This is the vertical slide that carries a router's spindle. Zero is the spindle's axis at the lower end of its grip; y points back to the saddle.

The spindle weighs 52 kg, is 150 mm in diameter up to z 369 and at most 132 up to z 549. Six lines leave its top and must go out to the left. A separate cap, 200 long, closes round its front half with M10 screws at x ±95, z 22, 74, 126 and 178.

Two guide rails, 34 wide and 684 long, run from z -3 at x ±116 on a plane at y 102, with M8 screws every 40 mm. They must be straight and parallel. The feed nut's bracket is screwed to the same plane with M8 at x ±53, z 328 and 364; its thrust, 10.2 kN at peak, acts 76 mm behind the plane. Two 8 mm dowels at x ±53, z 346 pin the bracket.

A clamp holds the six lines on the left wall, with M5 screws at y -58 and 22, z 547. Two dogs for the limit switch sit on the left flank at x -139, with M6 screws at y 84, z 46, 66, 314 and 334. Covers are screwed to the front with M6 at x ±123, z 4 and 660, and to both flanks at x ±139 with M5 at y 87, z 6, 190, 257, 358, 499 and 659.

Cutting adds 1,000 N sideways at z -221. The air carries abrasive dust. Make 120 a year.

Spindle seat and rail seats must stay true to each other, so slide and rear half of the seat are one grey iron casting. Its mould is stacked from cores, which lets the walls stand without draft. The seats and the 150 mm bore are ground.

The lower 220 mm is solid round the bore, because the cutting force levers there. The split face lies 1 mm behind the spindle's axis, so the cap grips before the faces can meet. Eight M10 threads go 24 mm deep into it.

Above, the head is a box round the spindle's upper end, with an 18 mm front and 31 mm side walls that are recessed to 17 in panels. The room narrows toward the back, which thickens the back wall where the nut bracket's M8 threads go 19 deep. Each rail is pushed inward against a ground shoulder 5 mm high at x 99, which sets it straight. An 80 x 40 mm opening in the left wall lets the lines out.

CAD program (CadQuery, mm):

```python
"""Head, in the machine's coordinates: the brief's zero lies at x 0, y -300, z 1108."""

import math
import cadquery as cq

SIDES = (-1, 1)
CLEARANCE = {4: 4.5, 5: 5.5, 6: 6.6, 8: 9, 10: 11, 12: 13.5, 20: 22}
STOCK = 2  # machining stock on castings
POINT = 1  # a tapped hole ends in a cone
RAIL_W = 34
RAIL_PITCH = 40
FLANGED_H = 48
SHOULDER_H = 5
Z_TRAVEL = 220
SPINDLE_Y = -300
Z_RANGE = (12 - Z_TRAVEL, 12)  # at its lower end the bare chuck still clears the table; the controller raises that end by the tool's length
TRIP = 4  # the limit switches trip so far past the travel
SADDLE_SEAT = -150
Z_RAIL_X = 116
HEAD_HALF, HEAD_FRONT, HEAD_Z, HEAD_BACK = 128, -400, (1105, 1789), SADDLE_SEAT - FLANGED_H
HEAD_FLANGE_HALF, HEAD_FLANGE_Y = 139, -232
HEAD_ROOM = (97, -382, -220)  # half width, front, back
HEAD_WINDOW, HEAD_BAR_Z, CLAMP_ROOM = (80, 1452, 1640, 22), 1412, (115, 1325)
HEAD_PANELS_Z, HEAD_PANEL_Y, HEAD_PANEL_DEPTH = ((1425, 1530), (1544, 1648), (1662, 1800)), (-384, -252), 14
HEAD_NOTCH_Y, HEAD_NOTCH_HALF, HEAD_NOTCH_Z = (-345, -270), 70, 1770
HEAD_SIDE_HOLES, HEAD_SIDE_Y = ((1367, 60), (1481, 80), (1598, 80), (1706, 50)), -312
HEAD_PADS = ((110, 138, 1716, HEAD_Z[1]), (100, 131, 1420, 1450), (115, 136, 1095, 1152))
HEAD_FRONT_HOLES, HEAD_FRONT_HOLE_D = [(s * 70, z) for s in SIDES for z in (1431, 1676)], 20
HEAD_FLANGE_HOLES = [(-213, z) for z in (1114, 1298, 1365, 1466, 1607, 1767)]
Z_RAIL_BOTTOM, Z_RAIL_L = HEAD_Z[0], HEAD_Z[1] - HEAD_Z[0]
CLAMP_Z = 1108
CLAMP_L = 200
CLAMP_GAP = 1
CLAMP_SCREW_X = 95
CLAMP_SCREWS_Z = (22, 74, 126, 178)
SPINDLE_D = 150
Z_MOTOR_Z = 1753
Z_NUT_AT = 334  # face that the nut's flange lies on
NUT_BRACKET_BASE = (63, 70)  # half width, length
NUT_BRACKET_BOLTS = (53, (-17, -53))  # half spacing, places along the screw
DOG = (28, 40, 12)
DOG_HOLES = (-10, 10)
Z_DOG_Y = -216
Z_SWITCH_Z = 1200
HANG_CLAMP_SIZE, HANG_CLAMP_HOLES = (22, 94, 24), 80
HEAD_CLAMP = (-318, 1655)
HEAD_CABLE_Z = 1716
HEAD_CABLE_HOLE = (80, 40)


def point(axis, at, u, v):
    return {"X": (at, u, v), "Y": (u, at, v), "Z": (u, v, at)}[axis]


def plane(axis, at):
    """The sketch plane across an axis. Its coordinates are the other two, in order."""
    return cq.Workplane({"X": "YZ", "Y": "XZ", "Z": "XY"}[axis], origin=point(axis, at, 0, 0))


def push(sketch, axis, start, end):
    return sketch.extrude(start - end if axis == "Y" else end - start)  # XZ looks along -Y


def prism(axis, outline, start, end, r=0):
    body = push(plane(axis, start).polyline(outline).close(), axis, start, end)
    return body.edges("|" + axis).fillet(r) if r else body


def pads(axis, rectangles, start, end, r=0):
    blocks = cq.Workplane()
    for u0, u1, v0, v1 in rectangles:
        section = plane(axis, start).center((u0 + u1) / 2, (v0 + v1) / 2).rect(abs(u1 - u0), abs(v1 - v0))
        block = push(section, axis, start, end)
        blocks.add(block.edges("|" + axis).fillet(r) if r else block)
    return blocks


def rounds(axis, centres, d, start, end):
    return push(plane(axis, start).pushPoints(centres).circle(d / 2), axis, start, end)


def around(centres, width, height):
    return [(u - width / 2, u + width / 2, v - height / 2, v + height / 2) for u, v in centres]


def both(rectangles):
    """Rectangles and their mirror images about u = 0."""
    return [(*sorted((s * u0, s * u1)), v0, v1) for u0, u1, v0, v1 in rectangles for s in SIDES]


def symmetric(half):
    return [*half, *[(-u, v) for u, v in reversed(half)]]


def machined(body, seats):
    """A machined flat looks along "up" and lies at "at". The stock over it is cut away within the rectangle."""
    for _, up, at, rectangles, stock in seats:
        body = body.cut(pads(up[1], rectangles, at, at + float(up[0] + "1") * stock))
    return body


def drilled(body, patterns):
    """Patterns of holes that are drilled "along" from the level "at". kind: tap, clear (both by screw size), ream or drill."""
    tools = []
    for _, kind, size, along, at, centres, depth in patterns:
        axis = along[1]
        way = cq.Vector(*point(axis, math.copysign(1, float(along[0] + "1")), 0, 0))
        d = CLEARANCE[size] if kind == "clear" else size
        for u, v in centres:
            mouth = cq.Vector(*point(axis, at, u, v))
            tools.append(cq.Solid.makeCylinder(d / 2, depth, mouth, way))
            if kind == "tap":
                tools.append(cq.Solid.makeCone(d / 2, 0, POINT, mouth + way * depth, way))
    return body.cut(cq.Workplane().newObject(tools), clean=False)


def rail_holes(length):
    count = int((length - RAIL_PITCH) // RAIL_PITCH) + 1
    return [(length - (count - 1) * RAIL_PITCH) / 2 + k * RAIL_PITCH for k in range(count)]


DOG_LEAD = DOG[1] / 2 + TRIP
Z_DOGS_Z = [Z_SWITCH_Z - end - s * DOG_LEAD for s, end in zip(SIDES, Z_RANGE)]
Z_NUT_Z = Z_MOTOR_Z - Z_NUT_AT
Z_NUT_PAD = (-NUT_BRACKET_BASE[0], NUT_BRACKET_BASE[0], Z_NUT_Z, Z_NUT_Z + NUT_BRACKET_BASE[1])
NUT_BOLT_X, NUT_BOLT_PLACES = NUT_BRACKET_BOLTS
Z_RAIL_SCREWS = [(s * Z_RAIL_X, Z_RAIL_BOTTOM + z) for s in SIDES for z in rail_holes(Z_RAIL_L)]
Z_SHOULDER_X, SPLIT_Y = Z_RAIL_X - RAIL_W / 2, SPINDLE_Y + CLAMP_GAP
HEAD_SEATS = [  # name, up, at, rectangles, stock
    ("rail seats and shoulders", "+Y", HEAD_BACK, both([(Z_SHOULDER_X, HEAD_FLANGE_HALF + 6, *HEAD_Z)]), SHOULDER_H + 1),
    ("nut bracket seat", "+Y", HEAD_BACK, [(Z_NUT_PAD[0] - 3, Z_NUT_PAD[1] + 3, *Z_NUT_PAD[2:])], STOCK + 1),
    ("clamp faces", "-Y", SPLIT_Y, both([(SPINDLE_D / 2 - 6, CLAMP_ROOM[0] - 2, HEAD_Z[0], CLAMP_Z + CLAMP_L + 2)]), STOCK + 1)]
HEAD_HOLES = [  # name, kind, size, along, at, centres, depth
    ("rail screws", "tap", 8, "-Y", HEAD_BACK, Z_RAIL_SCREWS, 20),
    ("nut bracket screws", "tap", 8, "-Y", HEAD_BACK, [(s * NUT_BOLT_X, Z_NUT_Z - z) for s in SIDES for z in NUT_BOLT_PLACES], 19),
    ("nut bracket dowels", "ream", 8, "-Y", HEAD_BACK, [(s * NUT_BOLT_X, Z_NUT_Z - sum(NUT_BOLT_PLACES) / 2) for s in SIDES], 16),
    ("cover holes", "drill", HEAD_FRONT_HOLE_D, "+Y", HEAD_FRONT, HEAD_FRONT_HOLES, HEAD_ROOM[1] - HEAD_FRONT + 1),
    ("cover pads", "tap", 6, "+Y", HEAD_FRONT - 5, [(s * 123, z) for s in SIDES for z in (1112, 1768)], 10),
    ("clamp screws", "tap", 10, "+Y", SPLIT_Y, [(s * CLAMP_SCREW_X, CLAMP_Z + z) for s in SIDES for z in CLAMP_SCREWS_Z], 24),
    ("holding holes", "clear", 8, "-Y", HEAD_BACK, [(s * 25, z) for s in SIDES for z in (1365, 1600)], HEAD_BACK - HEAD_ROOM[2] + 1),
    *[("side covers", "tap", 5, way, s * HEAD_FLANGE_HALF, HEAD_FLANGE_HOLES, 8) for s, way in zip(SIDES, ("+X", "-X"))],
    ("hanging lines' clamp", "tap", 5, "+X", -HEAD_HALF, [(HEAD_CLAMP[0] + s * HANG_CLAMP_HOLES / 2, HEAD_CLAMP[1]) for s in SIDES], 14),
    ("switch dogs", "tap", 6, "+X", -HEAD_FLANGE_HALF, [(Z_DOG_Y, dog + z) for dog in Z_DOGS_Z for z in DOG_HOLES], 13)]


def cast_head():
    """Slide and rear half of the spindle sleeve are one casting. Its mould is built up from cores, so its walls have no draft."""
    half, front, back = HEAD_ROOM
    body = prism("Z", symmetric([(HEAD_HALF, HEAD_FRONT), (HEAD_HALF, HEAD_FLANGE_Y), (HEAD_FLANGE_HALF, HEAD_FLANGE_Y), (HEAD_FLANGE_HALF, HEAD_BACK + STOCK),
                                 (Z_SHOULDER_X + STOCK, HEAD_BACK + STOCK), (Z_SHOULDER_X + STOCK, HEAD_BACK + SHOULDER_H), (Z_SHOULDER_X - 12, HEAD_BACK + SHOULDER_H),
                                 (Z_SHOULDER_X - 18, HEAD_BACK - 2)]), *HEAD_Z)
    body = (
        body
        .union(pads("Y", both(HEAD_PADS), HEAD_FRONT - 5, HEAD_FRONT + 20))
        .union(pads("Y", [Z_NUT_PAD], HEAD_BACK - 2, HEAD_BACK + STOCK))
        .union(pads("Y", both([(HEAD_HALF, HEAD_HALF + 7, z, z + 22) for z in (1305, 1520)]), HEAD_FRONT + 4, HEAD_FRONT + 24))
        .union(pads("Y", both([(HEAD_HALF, HEAD_FLANGE_HALF, HEAD_Z[0], HEAD_Z[0] + 24)]), HEAD_FLANGE_Y - 34, HEAD_FLANGE_Y))
    )
    body = (
        body
        .cut(prism("Z", symmetric([(half, front), (half, back - 30), (40, back)]), CLAMP_ROOM[1], HEAD_Z[1], r=8))
        .cut(pads("Y", [(-HEAD_WINDOW[0], HEAD_WINDOW[0], *HEAD_WINDOW[1:3])], HEAD_FRONT, front, r=HEAD_WINDOW[3]))
        .cut(pads("Y", [(-half, half, CLAMP_ROOM[1], HEAD_BAR_Z)], HEAD_FRONT, front + 10))
        .cut(pads("Y", [(-CLAMP_ROOM[0], CLAMP_ROOM[0], HEAD_Z[0] - 30, CLAMP_ROOM[1])], HEAD_FRONT - 10, SPLIT_Y - STOCK, r=10))
        .cut(pads("Y", [(-CLAMP_ROOM[0], CLAMP_ROOM[0], CLAMP_Z + CLAMP_L + 2, CLAMP_ROOM[1] + 5)], SPLIT_Y - 10, SPLIT_Y + 4, r=4))
        .cut(rounds("Z", [(0, SPINDLE_Y)], SPINDLE_D - 2 * STOCK, HEAD_Z[0], CLAMP_ROOM[1]))
    )
    for z, d in HEAD_SIDE_HOLES:
        body = body.cut(rounds("X", [(HEAD_SIDE_Y, z)], d, -HEAD_HALF, HEAD_HALF))
    body = (
        body
        .cut(pads("X", around([(HEAD_CLAMP[0] + 2, HEAD_CABLE_Z)], *HEAD_CABLE_HOLE), 0, -HEAD_HALF, r=12))
        .cut(pads("X", [(*HEAD_NOTCH_Y, HEAD_NOTCH_Z, HEAD_Z[1] + 30)], -HEAD_HALF, HEAD_HALF, r=6))
        .cut(pads("Y", [(-HEAD_NOTCH_HALF, HEAD_NOTCH_HALF, HEAD_NOTCH_Z, HEAD_Z[1] + 30)], back - 30, HEAD_BACK + SHOULDER_H, r=6))
    )
    for s in SIDES:
        body = body.cut(pads("X", [(*HEAD_PANEL_Y, *z) for z in HEAD_PANELS_Z], s * HEAD_FLANGE_HALF, s * (HEAD_HALF - HEAD_PANEL_DEPTH), r=8))
    return body.union(pads("X", around([HEAD_CLAMP], HANG_CLAMP_SIZE[1], HANG_CLAMP_SIZE[0]), HEAD_PANEL_DEPTH - HEAD_HALF, -HEAD_HALF))


head = machined(cast_head(), HEAD_SEATS)
head = head.cut(rounds("Z", [(0, SPINDLE_Y)], SPINDLE_D, HEAD_Z[0], CLAMP_ROOM[1]))  # seat of a 150 mm spindle, H7
head = drilled(head, HEAD_HOLES)

result = head
```
